A hand lever locks the tilt of a welding turntable by squeezing a steel sector between two jaws. This part is the friction face, one on each side of the sector.

The sector's rim is 30 mm wide, with a 14 mm slot along its middle, on a radius of 92 mm about the tilt axis. A curved tongue on one jaw passes through the slot; it is 12.8 mm wide and 32.5 mm long overall. It must carry the lining sideways.

The clamp gives 5.1 kN with a dry thread and up to 8.4 kN greased. Together the two faces must hold 253 N m, standing still for hours. Dust is normal, and grease is kept away. There is room for 35 × 60 mm, 3 mm thick, on each side. Make 1,200 a year.

Each face must hold 127 N m at 92 mm, or 1.38 kN. With 5.1 kN of clamping that asks for a friction of at least 0.27, more than bare steel can promise. A woven brake-lining grade of phenolic laminate gives about 0.4 on dry steel.

The pad is 30 mm wide, like the rim, and 50 mm long. The curved slot leaves two bearing strips, about 8 mm wide at the middle and 730 mm² in all. At 8.4 kN the pressure is 11.5 MPa, under the 15 MPa this lining stands.

A curved opening, 13.1 mm wide, fits over the tongue with 0.15 mm of play a side. Friction on the lining's back, pressed as hard as its face, passes the shear to the jaw, and the tongue keeps the lining from creeping, so it needs no glue or rivets and can be changed. It is routed from 2 mm sheet, with 4 mm corner radii.

The model, in CadQuery:

```python
"""Clamp lining.

The origin is on the 92 mm radius: the tilt axis runs along z at x = -92, and the pad's middle is at y = -3.5.
"""

from math import cos, degrees, radians, sin
import cadquery as cq

LOCK_R = 92
SLOT_W = 14
TONGUE_AHEAD = 3.5
TONGUE_ARC = 11.5
TONGUE_PLAY = 1.2
NUT_W = 30
NUT_LENGTH = 50
NUT_SHIFT = -3.5
LINING_T = 2
POCKET_PLAY = 0.3


def polar(radius, angle):
    return radius * cos(radians(angle)), radius * sin(radians(angle))


def arc_slot(plane, start, arc, width):
    inner, outer = LOCK_R - width / 2, LOCK_R + width / 2
    middle, end = start + arc / 2, start + arc
    return (
        plane.moveTo(*polar(outer, start))
        .threePointArc(polar(outer, middle), polar(outer, end))
        .tangentArcPoint(polar(inner, end), relative=False)
        .threePointArc(polar(inner, middle), polar(inner, start))
        .tangentArcPoint(polar(outer, start), relative=False)
        .close()
    )


def nut_tongue(play=0):
    """The tongue's outline, widened by the play. The tongue passes the sector's slot into the fixed jaw, which thus takes the friction of both linings; the slot's ends meet it as the stops."""
    more = degrees(TONGUE_PLAY / 2 / LOCK_R)
    plane = cq.Workplane("XY", origin=(-LOCK_R, 0, 0))
    return arc_slot(plane, TONGUE_AHEAD + more, -TONGUE_ARC - 2 * more, SLOT_W - TONGUE_PLAY + play)


def make_clamp_lining():
    pad = (
        cq.Workplane("XY")
        .center(0, NUT_SHIFT)
        .rect(NUT_W, NUT_LENGTH)
        .extrude(LINING_T)
        .edges("|Z")
        .fillet(4)
    )
    return pad.cut(nut_tongue(POCKET_PLAY).extrude(LINING_T))


result = make_clamp_lining()
```
